A desktop laser engraver draws air through a round hole in its cabinet floor. Something must cover that hole from below, so that air gets in but stray laser light doesn't get out.

Datum: the cabinet's front left corner, x to the right, y to the rear.

- The hole is 50 mm in diameter, centred at x = 250, y = 215, in a flat steel floor 1.5 mm thick.
- The floor's underside is 75 mm above the bench. Keep at least 50 mm free above the bench.
- Screw heads and other openings limit the room to x = 180 to 425 and y = 0 to 360.
- Free air passage of at least 500 mm².
- No ray that leaves the hole more than 30° below the floor's plane may escape.
- It never has to come off, and must not rust.
- 1,200 a year.

Light travels straight and air doesn't, so a shallow tray with one open end does the job. I fold it from 1.5 mm DC01, the same sheet as the floor, weld it on and coat it with the cabinet. That coat won't reach the closed front end, a pocket 12.5 mm high that runs over 180 mm ahead of the hole, and bare steel would rust there. So the tray's inside gets a zinc-rich weld-through primer before it is welded, and I ask the floor's designer for the same primer on the strip that the tray covers, 56 x 264 mm. Zinc gives off fumes under the torch, so this weld needs extraction.

It is 56 wide, 3 mm more than the hole on each side, and 14 deep, which leaves 61 mm above the bench. Front and both sides are folded up; the rear is open. That mouth measures 53 x 12.5 = 662 mm².

The tray runs 30 mm past the hole's rear edge. A ray must fall less than 12.5 in 30, or 23°, to get out there; anything steeper hits the bottom. The front corners keep 4 mm bend reliefs instead of welded seams. They are 180 mm ahead of the hole, so only light within about 4° of the floor could find them.

The model, in CadQuery:

```python
"""Air hood. Covers the air hole in the floor, so that no light steeper than 23° gets straight out."""

import cadquery as cq

FLOOR = 75
WALL = 1.5
HOOD_X, HOOD_Y, HOOD_H = (222, 278), (6, 270), 14


def block(x, y, z):
    """A box between two limits along each axis."""
    size = [b - a for a, b in (x, y, z)]
    return cq.Workplane("XY", origin=(x[0], y[0], z[0])).box(*size, centered=False)


(left, right), (front, back), low, clear = HOOD_X, HOOD_Y, FLOOR - HOOD_H, 2 * WALL + 1

# the bends have an inside radius of WALL
sides_y = (front + clear, back)
sides = (
    block((left, right), sides_y, (low, FLOOR))
    .edges("|Y and <Z").fillet(2 * WALL)
    .cut(
        block((left + WALL, right - WALL), sides_y, (low + WALL, FLOOR))
        .edges("|Y and <Z").fillet(WALL)
    )
)

end_x = (left + clear, right - clear)
end = (
    block(end_x, (front, back), (low, FLOOR))
    .edges("|X and <Z and <Y").fillet(2 * WALL)
    .cut(
        block(end_x, (front + WALL, back), (low + WALL, FLOOR))
        .edges("|X and <Z and <Y").fillet(WALL)
    )
)

# the inside gets a zinc-rich weld-through primer before welding, as the cabinet's coat can't reach its front end
hood = sides.union(end)

result = hood
```
